Stone raked in by the bucket scrapes along the underside of the arm. Guard the last three-quarters of a metre before the bucket pin with three equal wear pieces side by side, 120 a year.

The underside is a flat 9.5 mm plate, 200 mm wide, lying 67 mm below the line from elbow pin to bucket pin. It ends level with the bucket pin. The bucket's crossbeam comes as near as 105 mm to that pin's axis as it curls, and must not touch. At full curl its flat near face stands at 16° to the underside, and falls away from it toward the elbow. Stones slide along the arm in both directions and should not catch on the ends. A worn piece should be easy to replace in a site workshop.

A bar that wears should come from the stock rack, so each rib is S355 flat, 25 × 19 mm, sawn to 770 mm and welded lengthwise to the plate. S355 wears faster than a hard-wearing grade, but any site workshop can saw and weld a new one.

Both ends are mitred at 45° with the long face against the arm. Stones ride up the slope instead of hitting a square end.

The 19 mm height is checked at the bucket pin. The rib's lowest corner there is 19 mm back and 67 + 19 = 86 mm down, so it is 88 mm from the axis, 17 mm inside the crossbeam's sweep. From about 60 mm back the rib lies outside that 105 mm circle, but the curl stops before the crossbeam gets there: at full curl its face is 105 − (86 cos 16° − 19 sin 16°) = 28 mm from the same corner, and the gap widens toward the elbow.

CAD program (build123d, mm):

```python
"""Arm rib. y = 0 is the face against the arm's underside, and the rib hangs below it; x runs from its elbow end to the bucket pin, at x = 770."""

from build123d import *

P19 = 19.05
P25 = 25.4
RIB_L = 770


def profile(corners):
    """A face through corners (x, y), rounded where a radius is given as well."""
    clockwise = sum(a[0] * b[1] - a[1] * b[0] for a, b in zip(corners, corners[1:] + corners[:1])) < 0
    with BuildSketch() as sketch:
        Polygon(*[c[:2] for c in (corners[::-1] if clockwise else corners)], align=None)
        for x, y, r in [c for c in corners if len(c) == 3]:
            fillet(sketch.vertices().sort_by_distance((x, y, 0))[0], r)
    return sketch.sketch


with BuildPart() as rib:
    extrude(profile([(0, 0), (RIB_L, 0), (RIB_L - P19, -P19), (P19, -P19)]), amount=P25 / 2, both=True)

result = rib.part
```
